In the transfer case of a model loader, one shaft carries a gear and drives a universal joint at each end. Datum: the shaft's front end; sizes run rearward.

- Front joint: a 5 mm D-bore, 0.5 mm flat, over the first 7.5 mm.
- Two 685 ball bearings (5 × 11 × 5 mm), from 9.5 to 14.5 mm and from 27.5 to 32.5 mm. Each must slide on over its end of the shaft.
- Gear: an 8 mm D-bore, 0.5 mm flat, hub from 15.5 to 26.1 mm.
- Rear joint: a 5 mm D-bore, gripping from 43 to 50.5 mm. For assembly it must slide 8 mm forward on the shaft.
- Peak torque 3 N m, possibly all through one end; 480 rpm, both directions.
- Greased case, joints open to dust.
- 300 a year.

Everything sits on one axis, so the shaft is turned in one piece from 42CrMo4, 50.5 mm long.

The ends are the weak point. Counting the 5 mm round with its flat as a 4.5 mm round, 3 N m gives 168 MPa, which this steel takes with room to spare; mild steel would yield.

The ends are 4.98 mm, so the bearings pass over them freely. From 9 to 33 mm the shaft rises to 5.006 mm, where they press on. The pressed rings also hold the shaft endwise. Between them a 6.8 mm shoulder stops 0.1 mm short of each inner ring, so that closing the case does not squeeze the bearings.

The gear's seat is 8 mm thick, with its own flat. At that radius the flat presses less hard than it would on a 5 mm shaft.

The front flat is 8 mm long. The rear one is 16 mm, because the joint must slide 8 mm forward before it can be coupled.

The part in FreeCAD (millimetres):

```python
"""Output shaft."""

import FreeCAD as App
import Part
from FreeCAD import Vector

AXLE_Y = 162
JOURNAL = (27, 35)
SHAFT_D = 5
WHEEL_SEAT_D = 8
SHIM_T = 0.5
CASE_Y = 44
CASE_DEPTH = 19
CARDAN_Y = 28


BEARING_W, JOURNAL_FIT = 5, {685: 0.006}
BEARINGS = {685: (5, 11, BEARING_W)}


def journal_r(size):
    """The radius of the shaft under a bearing, m5."""
    return (BEARINGS[size][0] + JOURNAL_FIT[size]) / 2


YOKE_L, YOKE_SEAT, JOINT_PITCH, JOINT_SLIDE = 15, 7.5, 10, 8
JOINT_AT = JOURNAL[1] + SHIM_T + YOKE_L  # the cross of the universal joint on each pinion


def flat(shaft, z0, z1, d=SHAFT_D):
    """A flat of 0.5 on the +y side of a shaft along z."""
    return shaft.cut(Part.makeBox(2 * d, d / 2 + 0.5, z1 - z0, Vector(-d, d / 2 - 0.5, z0)))


SPUR_Y = CASE_Y + 7
SPUR_L = 10.6
SHAFT_START = CARDAN_Y + YOKE_SEAT
FRONT_SHAFT_L = AXLE_Y - JOINT_AT - YOKE_SEAT - SHAFT_START
OUTPUT_SHAFT_L, WHEEL_SEAT = FRONT_SHAFT_L - JOINT_PITCH - JOINT_SLIDE, (SPUR_Y - SHAFT_START, SPUR_Y + SPUR_L - SHAFT_START)
SHAFT_FLATS = [(0, 8), (OUTPUT_SHAFT_L - JOINT_SLIDE - 8, OUTPUT_SHAFT_L)]  # the last flat ends with the shaft
PASS_D, SHAFT_SEATS = 4.98, (9, 33)  # bearings slide up to the raised seat
OUTPUT_SHOULDERS = CASE_Y + 1 + BEARING_W + 0.1 - SHAFT_START, CASE_Y + CASE_DEPTH - 0.1 - SHAFT_START


def make_shaft():
    first, last = SHAFT_SEATS
    bar = Part.makeCylinder(PASS_D / 2, OUTPUT_SHAFT_L)
    bar = bar.makeChamfer(0.3, [e for e in bar.Edges if isinstance(e.Curve, Part.Circle)])
    bar = bar.fuse(Part.makeCylinder(journal_r(685), last - first, Vector(0, 0, first)))
    for start, end in SHAFT_FLATS:
        bar = flat(bar, start, end)
    return bar.removeSplitter()


def make_output_shaft():
    """Between its bearings it is thicker, with a flat that the transfer wheel's D-bore drives."""
    shaft = make_shaft()
    for d, (start, end) in ((6.8, OUTPUT_SHOULDERS), (WHEEL_SEAT_D, WHEEL_SEAT)):
        shaft = shaft.fuse(Part.makeCylinder(d / 2, end - start, Vector(0, 0, start)))
    return flat(shaft, *WHEEL_SEAT, WHEEL_SEAT_D).removeSplitter()


result = make_output_shaft()
Part.show(result)
```
